- Drives a drill carriage along a rack.
- Rack: module 3, 20 degrees, teeth thinned by 0.4 mm, pitch line 36 mm from the shaft's axis. Welded to a 4 m rail, it may wander 0.5 mm toward the axis.
- Datum: the shaft's lower end, z = 0. The rack's teeth lie from z = 0.7 to 30.7.
- Shaft: 25 mm up to a 35 mm shoulder at z = 52. It has an 8 x 7 x 40 key centred at z = 28 and a groove for a standard circlip at z = 3.7 to 5.
- Force at the pitch line: 2 kN rated, 3 kN peak, both ways, at 75 mm/s.
- A guard leaves 47 mm of radius.
- Granite dust, little grease.
- 60 needed yearly.

A 36 mm pitch radius at module 3 means 24 teeth. I make the face 32 mm wide, so it overlaps the rack's 30 mm at both edges. At 3 kN the tooth root sees about 100 MPa. Strength is easy; dust wear is the real load, so it is 42CrMo4, turned, hobbed and hardened at the teeth, with the bore ground afterwards.

The teeth are thinned by 0.4 mm. With the rack's 0.4 mm that gives 0.8 mm of backlash, and 0.8 / (2 tan 20°) = 1.1 mm of centre error before the flanks bind. The tips touch the roots sooner, at 0.25 x 3 = 0.75 mm, which still covers the rack's 0.5 mm.

Above the teeth a 52 mm hub runs up to the shaft's shoulder. It lengthens the keyway and holds an M8 set screw at z = 42, opposite the key, which stops the gear rattling on reversal. Below, a recess 40 mm wide and 5 mm deep hides the circlip, so the teeth can reach down to the shaft's end.

The part in CadQuery (millimetres):

```python
"""Pinion."""

import math
import cadquery as cq

SIDES = (-1, 1)
KEY_8 = (8, 7, 4, 3.3)
MODULE = 3
PINION_TEETH = 24
BACKLASH = 0.4
RACK_PITCH = math.pi * MODULE
PINION_R = MODULE * PINION_TEETH / 2
PINION_WIDTH, PINION_HUB, PINION_LENGTH, PINION_SCREW_Z, PINION_BORE = 32, 52, 52, 42, 25
PINION_BLANK = [(PINION_R + MODULE, 0), (PINION_R + MODULE, PINION_WIDTH), (PINION_HUB / 2, PINION_WIDTH), (PINION_HUB / 2, PINION_LENGTH - 1), (PINION_HUB / 2 - 1, PINION_LENGTH)]
PINION_RECESS = (40, 5)


def turned(outside, inside=0):
    """Revolves an outline about z; inside is a bore's diameter."""
    bore = [(inside / 2, outside[-1][1]), (inside / 2, outside[0][1])]
    return cq.Workplane("XZ").polyline(outside + bore).close().revolve(360, (0, 0, 0), (0, 1, 0))


def keyway(key, shaft_d, length):
    return cq.Workplane("XY").box(shaft_d / 2 + key[3], key[0], length, centered=(False, True, False))


angle = math.radians(20)
base, root, tip = PINION_R * math.cos(angle), PINION_R - 1.25 * MODULE, PINION_R + MODULE + 0.3


def flank(r, side):
    roll = math.acos(min(base / r, 1))
    turn = (RACK_PITCH / 4 + BACKLASH / 2) / PINION_R + math.tan(roll) - roll - math.tan(angle) + angle
    return r * math.cos(turn), side * r * math.sin(turn)


right, left = [[flank(base + (tip - base) * k / 5, s) for k in range(6)] for s in SIDES]
gap = (
    cq.Workplane("XY")
    .moveTo(*flank(root, -1))
    .lineTo(*right[0])
    .spline(right[1:], includeCurrent=True)
    .lineTo(*left[-1])
    .spline(left[-2::-1], includeCurrent=True)
    .lineTo(*flank(root, 1))
    .close()
    .extrude(PINION_WIDTH)
)
gaps = (
    cq.Workplane("XY")
    .polarArray(0, 180 / PINION_TEETH, 360, PINION_TEETH)
    .eachpoint(lambda loc: gap.val().moved(loc))
)

recess = cq.Workplane("XY").circle(PINION_RECESS[0] / 2).extrude(PINION_RECESS[1])
screw = cq.Workplane("YZ", origin=(0, 0, PINION_SCREW_Z)).circle(8 / 2).extrude(-PINION_HUB)

result = (
    turned(PINION_BLANK, PINION_BORE)
    .cut(gaps)
    .cut(recess)
    .cut(keyway(KEY_8, PINION_BORE, PINION_LENGTH))
    .cut(screw)
)
```
